Floor and part of the side walls of a slide-in power module; the rest is fixed to it. Datum: middle of the rear edge, underside; x right, y forward, z up, in mm.
- Outside x ±61, flush; length 150.7.
- The cover is 1.2 sheet. Its left lip hangs inside this piece from z 15 to 7.5; its right skirt lies outside, down to z 28.2.
- M3 countersunk screws with small heads, 4.9 across, from outside, as (y, z). Into neighbours inside: left (21, 11), (124, 11), (144, 8); right (144, 8), (144, 19). Into this piece: right (21, 33), (68, 33).
- Fans fill x ±40 from y 131.
- Cage key: x 23 to 31, y 0 to 9.5; leave 0.5 round it.
- Clinched spacers, 4.2 holes: (53, 4), (-52, 18), (-33.5, 120.4), (52, 120.4), (29.5, 36).
- Right wall: 2 mm rivets at y 80 and 94, z 32.5; a moving tooth at y 129.5 to 138.5, z 31 to 36.6; the front panel's ear at x 59.5 to 61, from y 144.5 forward and from z 30.5 up.
- 20,000 a year; light.

The piece has to be light and flush outside while sharing its walls with the cover. I fold it from 1.2 mm aluminium 5052-H32 in a progressive die, with inside radii of 1.2.

The left wall stops at z 14.4, just below the place where the cover's lip steps out. The right wall rises to 37.5, but from z 25 it steps in by one sheet thickness, at 30 degrees, so that the cover's skirt lies over it and the outside stays at 61.

Two screws on the right thread into this wall. Plain sheet would give them 1.2 mm of thread; drawn collars make it 2.4. The other five holes are 3.2 mm, countersunk to 4.9.

The opening for the tooth runs out through the top and front of the wall, from y 128.5 and z 30. That leaves 1 mm behind the tooth and 1 below it. The front panel's ear slides in over the same lower edge, and 0.3 mm of its thickness stands above the wall's. With the opening from z 30.5 there would be no gap and the ear would rub; from z 30 it has 0.5. The fan notch is 81 wide and starts at y 130.8.

The spacer at (53, 4) sits near the rear edge. Clinching into a 4.2 hole needs about 6 mm from its middle to a free edge; here there are 4, so a free edge would bulge and the spacer would hold less. The brief sets the place, so I keep it and have this spacer pressed in with a hardened steel stop tight against the rear edge. The edge then can't bulge, and the metal that the spacer displaces flows into its groove instead.

The part in FreeCAD (millimetres):

```python
"""Base."""

from math import radians, tan
import FreeCAD as App
import Part
from FreeCAD import Vector

WIDTH, HEIGHT, LENGTH = 122, 40, 152.5
SHEET, BEND_R, JOGGLE_ANGLE = 1.2, 1.2, 30
SIDE, CASE_END = WIDTH / 2, 150.7
INNER = SIDE - 1.5 * SHEET  # middle of the inner layer of a lap
JOGGLE = SHEET / tan(radians(JOGGLE_ANGLE))
MITRE = SHEET / 2 * tan(radians(JOGGLE_ANGLE / 2))  # shift of the joggle's corners on the sheet's two faces
SHORT_WALL, BASE_JOGGLE, TALL_WALL = 14.4, 25, 37.5
OUTER_R = BEND_R + SHEET
# corners of the folded sheet, each with its bend radius
BASE_OUTLINE = [
    (-SIDE, SHORT_WALL, 0),
    (-SIDE, 0, OUTER_R),
    (SIDE, 0, OUTER_R),
    (SIDE, BASE_JOGGLE + MITRE, OUTER_R),
    (SIDE - SHEET, BASE_JOGGLE + JOGGLE + MITRE, BEND_R),
    (SIDE - SHEET, TALL_WALL, 0),
    (SIDE - 2 * SHEET, TALL_WALL, 0),
    (SIDE - 2 * SHEET, BASE_JOGGLE + JOGGLE - MITRE, OUTER_R),
    (SIDE - SHEET, BASE_JOGGLE - MITRE, BEND_R),
    (SIDE - SHEET, SHEET, BEND_R),
    (-SIDE + SHEET, SHEET, BEND_R),
    (-SIDE + SHEET, SHORT_WALL, 0),
]
NOTCH_W, NOTCH_Y = 81, 130.8  # the fans are as high as the case and fill a notch in roof and floor
KEY_X, KEY_L = (22.5, 31.5), 10  # a notch in the floor takes the cage's key, which stops a module that is upside down
THREAD, SCREW_HOLE = 3, 3.2  # M3 case screws
SINK_D = 4.9
COLLAR_H = 1.2
SKIRT_SCREWS, LIP_SCREWS = [(21, 33), (68, 33)], [(21, 11), (124, 11)]
RIGHT_TAB_SCREWS, LEFT_TAB_SCREWS = [(144, 8), (144, 19)], [(144, 8), (144, 29)]
LEAF_Z = 32.5
RIVETS = (80, 94)
RIVET_HOLE = 2.1
WINDOW_Y = 128.5
WINDOW_Z = (30, 37.2)  # the foot lies 0.5 below the front panel's ear
STANDOFF_HOLE = 4.2
MOUNTS = [(53, 4), (-52, 18), (-33.5, 120.4), (52, 120.4), (29.5, 36)]  # the first is clinched with a stop against the rear edge

RIGHT, LEFT = Vector(1, 0, 0), Vector(-1, 0, 0)


def block(xs, ys, zs):
    return Part.makeBox(
        xs[1] - xs[0], ys[1] - ys[0], zs[1] - zs[0], Vector(xs[0], ys[0], zs[0])
    )


def countersunk_hole(head, direction):
    hole = Part.makeCylinder(SCREW_HOLE / 2, SHEET, head, direction)
    sink = Part.makeCone(SINK_D / 2, SCREW_HOLE / 2, (SINK_D - SCREW_HOLE) / 2, head, direction)
    return hole.fuse(sink)


# the folded sheet
corners = [Vector(x, 0, z) for x, z, _ in BASE_OUTLINE]
outline = Part.makePolygon(corners + corners[:1])
base = Part.Face(outline).extrude(Vector(0, CASE_END, 0))
for x, z, r in BASE_OUTLINE:
    if r:
        middle = Vector(x, CASE_END / 2, z)
        bend = min(base.Edges, key=lambda e: e.CenterOfMass.distanceToPoint(middle))
        base = base.makeFillet(r, [bend])

cuts = [
    block((-NOTCH_W / 2, NOTCH_W / 2), (NOTCH_Y, LENGTH), (0, SHEET)),
    block(KEY_X, (0, KEY_L), (0, SHEET)),
    block((INNER - SHEET, SIDE), (WINDOW_Y, LENGTH), (WINDOW_Z[0], HEIGHT)),
]

cuts += [Part.makeCylinder(STANDOFF_HOLE / 2, SHEET, Vector(x, y, 0)) for x, y in MOUNTS]
cuts += [
    Part.makeCylinder(RIVET_HOLE / 2, SHEET, Vector(SIDE - SHEET, y, LEAF_Z), LEFT)
    for y in RIVETS
]

# countersinks
cuts += [
    countersunk_hole(Vector(-SIDE, y, z), RIGHT)
    for y, z in LIP_SCREWS + LEFT_TAB_SCREWS[:1]
]
cuts += [countersunk_hole(Vector(SIDE, y, z), LEFT) for y, z in RIGHT_TAB_SCREWS]
base = base.cut(cuts)

# collars
for y, z in SKIRT_SCREWS:
    start = Vector(SIDE - SHEET, y, z)
    base = base.fuse(Part.makeCylinder((THREAD + SHEET) / 2, SHEET + COLLAR_H, start, LEFT))
    base = base.cut(Part.makeCylinder(THREAD / 2, SHEET + COLLAR_H, start, LEFT))

result = base.removeSplitter()
Part.show(result)
```
